Each front foot of a rolling toy dog hides a castor. The fork holds its roller and must swing round by itself when the dog turns. Depths are below the ball's centre, on an upright axis.

- Upper seat: blind, 2.8 mm bore, from a floor at 4.4 mm to 5.9.
- Lower bearing: 4.0 mm bore in a rib from 14.8 to 16.5 mm.
- Both are split along the leg's seam, so the fork is laid in sideways. It must not drop out when the dog is lifted.
- Roller: 12 mm across, 5 wide, on a 2 mm steel pin 10 mm long, knurled at one end. The floor is 32.1 mm down.
- The ball's opening is 22 mm across, its outer radius 25.
- Load: 2 N in the worst pose, more in a drop.
- 200,000 a year, running dry.

It only works if the trail beats the friction. A side force F at the floor loads the journals with about 2.6 F and 1.6 F. At a cautious friction of 0.2 on radii of 1.9 and 1.3 mm, that resists like a lever of 1.4 mm. I set the roller 5 mm behind the axis, over three times as much, and it still turns inside the 22 mm opening. The trail has a price: 2 N that stands 5 mm off the axis presses each journal with another 1 N, which resists with about 0.6 N·mm. A side force of 0.2 N overcomes that, and at a friction of 0.2 the floor gives 0.4 N.

The stem is 3.8 mm in the lower bearing and 2.6 mm in the upper seat. The weight stands on a small flat at its tip, where friction has almost no lever. A collar above the rib keeps the fork in when the dog is lifted.

Acetal slides well dry. The cheeks are about 1.8 mm thick with 0.3 mm beside the roller, and their 1.91 mm holes grip the pin. The mould parts along the stem, and a slide draws those holes.

The part in CadQuery (millimetres):

```python
"""Castor fork. Z runs up the stem from the ball's centre; the roller trails along X."""

import math
import cadquery as cq

PRESS = 0.09
FAR = 70
PITCH, HIP_X, SHOULDER_X = 2, 52, -48
REAR_Y, REAR_SPLAY, REAR_SWING, FRONT_Y = 47, 6, -7, 50.5
BALL_AT = {"rear": (3, -90), "front": (-52.5, -88)}
TYRE = 25.8
TYRE_WIDE = 5
PIN = 2
ROLLER = (12, 5)
TRAIL = 5
STEM, STEM_TIP, CASTOR_SEAT, CASTOR_RIB = 3.8, 2.6, (4.4, 5.9), (14.8, 16.5)


def height(place):
    return place.toTuple()[0][2]


CASTOR = cq.Location((*BALL_AT["front"], 0))
REAR_LEG = (
    cq.Location((HIP_X, -REAR_Y, 0))
    * cq.Location((0, 0, 0), (0, 1, 0), -REAR_SWING)
    * cq.Location((0, 0, 0), (1, 0, 0), 90 - REAR_SPLAY)
)
FRONT_LEG = cq.Location((SHOULDER_X, -FRONT_Y, 0), (1, 0, 0), 90)
TILTED = cq.Location((0, 0, 0), (0, 1, 0), PITCH)
TYRE_DROP = (TYRE - 0.8) * math.cos(math.radians(REAR_SPLAY)) + (TYRE_WIDE / 2 - 0.8) * math.sin(math.radians(REAR_SPLAY)) + 0.8
BODY = cq.Location((0, 0, TYRE_DROP - height(TILTED * REAR_LEG * cq.Location((*BALL_AT["rear"], 0))))) * TILTED
AXLE_DROP = height(BODY * FRONT_LEG * CASTOR) - ROLLER[0] / 2
FORK_WIDE = ROLLER[1] + 0.6 + 2 * 1.8

crown, collar, half, (point, mouth) = -CASTOR_RIB[1] - 0.5, 0.4 - CASTOR_RIB[0], ROLLER[1] / 2 + 0.3, CASTOR_SEAT


def front(thin):
    """The fork's outline from the front, with its walls and crown thinned by so much on each side."""
    inner, outer, foot = half + thin, FORK_WIDE / 2 - thin, -AXLE_DROP - 4
    roof, top = crown - 1.8 + thin, crown - thin
    return [(-inner, foot), (-inner, roof), (inner, roof), (inner, foot), (outer, foot), (outer, top), (-outer, top), (-outer, foot)]


side = [(-4, crown + 1), (-4, -AXLE_DROP + 1), (-1, -AXLE_DROP - 2.8), (TRAIL + 2.5, -AXLE_DROP - 2.8), (TRAIL + 3.5, -AXLE_DROP + 1), (TRAIL + 1, crown + 1)]
profile = cq.Workplane("XZ").polyline(side).close().extrude(10, both=True).edges("|Y").fillet(1)

fork = (
    cq.Workplane("YZ")
    .polyline(front(0)).close()
    .workplane(offset=10)
    .polyline(front(10 * math.tan(math.radians(0.6)))).close()
    .loft(ruled=True)
    .mirror("YZ", union=True)
    .intersect(profile)
)

# the stem: lower journal, the collar that keeps it in, upper journal and point
r, tip = STEM / 2, STEM_TIP / 2
stem = (
    cq.Workplane("XZ")
    .polyline([
        (0, crown - 1), (r, crown - 1), (r, collar), (r + 0.8, collar + 0.1), (r + 0.8, collar + 1.1),
        (r - 0.1, collar + 1.2), (tip, -mouth - 0.5), (tip, -point - 0.25), (0.5, -point), (0, -point),
    ])
    .close()
    .revolve(360, (0, 0, 0), (0, 1, 0))
)
axle = cq.Workplane("XZ").moveTo(TRAIL, -AXLE_DROP).circle((PIN - PRESS) / 2).extrude(FAR, both=True)

result = fork.union(stem).cut(axle)
```
